A delivery robot's battery must come out forward, with the robot standing and only the front cover removed. This part carries the pack and keeps it in place. Datum: robot centre, y rearward, heights from the base plate's top.

- Pack: 115 wide, 210 long, 120 high, edges rounded by 4, 4.8 kg, centred on the datum. Its plugs are on the front face, 83 or more above its underside.
- Hold-down straps leave 121 between their legs at y ±65. Pads above press the pack down.
- Two posts, 16 across, stand at (±70, −134).
- Behind the pack, the foot of the rear casters' bridge lies on the base plate, 3 thick, from y 108 rearward.
- The wheel driver, 116 × 80 with ears, sits in front at y −190. It is held by four M4 screws at (±65, −214 and −166) into the base plate.
- Braking pushes the pack forward with about 13 N.
- Dry, indoors. 3,000 a year.

The driver's four screws are already at the front, where a dealer can reach them, so I let them hold the battery too. The tray is 2 mm galvanised sheet, laser cut and folded, and needs no paint.

The floor is as wide as the pack, 115, so it slides between the strap legs with 3 to spare a side. Two prongs run forward under the driver's ears, out to 73 from the middle. They widen only ahead of the posts. At the posts the tray is still 57.5 to a side and passes them with 4.5 to spare.

At each end a flange 72 wide stands 41 above the base plate. The two are 210.6 apart, which leaves the pack 0.3 at each end, and the front one stays well below the plugs. The rear one ends at y 107.3, 0.7 short of the bridge's foot. The prongs start 3 beside the front flange, so the bend runs free. With the four screws out, tray and pack come forward as a drawer.

CAD program (OpenSCAD, mm):

```openscad
// Battery tray. A drawer that slides out forward on the base plate. Its two prongs lie under the wheel driver, whose screws hold both.
//
// Heights count from the ground, 47 below the base plate's top.

$fn = 96;

WALL = 3;
SIDES = [-1, 1];
SKIRT_Z = 40;
SHEET = 2;
BASE_T = 4;
CLEAR_4 = 4.5;
BASE_Z = SKIRT_Z + WALL;
BASE_TOP = BASE_Z + BASE_T;
BATTERY = [115, 210, 120];
DRIVER_Y = -190;
DRIVER_HOLE = [65, 24];

end = BATTERY[1] / 2 + 0.3 + SHEET / 2;
z = BASE_TOP + SHEET / 2;
flange = 36;
side = BATTERY[0] / 2;
ear = DRIVER_HOLE[0] + 8;
tip = DRIVER_Y - 42;
neck = DRIVER_Y + 34;
lip = 40;
corner = 5;
eps = 0.01;

module four(u, v) {
    for (a = SIDES, b = SIDES)
        translate([a * u, b * v]) children();
}

// The section of a sheet folded up at both ends, with an inner radius of one thickness.
module folded(t) {
    half = end - 1.5 * t;  // to the centre of each bend
    module core() {
        translate([-half, z + 1.5 * t]) square([2 * half, lip + t]);
    }
    intersection() {
        difference() {
            offset(r = 2 * t) core();
            offset(r = t) core();
        }
        translate([-end - t, z - t]) square([2 * (end + t), lip + t]);
    }
}

module plate() {
    right = [[ear, tip], [ear, neck], [side, neck + 12], [side, end - 24], [side - 8, end - 8]];
    left = [for (i = [len(right) - 1 : -1 : 0]) [-right[i][0], right[i][1]]];

    // outer corners
    offset(r = corner) offset(delta = -corner)
        difference() {
            // inner corners at the neck
            offset(r = -corner) offset(delta = corner)
                polygon(concat(right, left));
            // gap between the prongs, clear of the flange
            translate([-flange - 3, tip - eps])
                square([2 * (flange + 3), 8 - end - tip + eps]);
        }
}

module tray() {
    rotate([90, 0, 90])
        linear_extrude(2 * flange, center = true) folded(SHEET);

    translate([0, 0, BASE_TOP])
        linear_extrude(SHEET)
            difference() {
                plate();
                translate([0, DRIVER_Y])
                    four(DRIVER_HOLE[0], DRIVER_HOLE[1]) circle(d = CLEAR_4);
            }
}

tray();
```
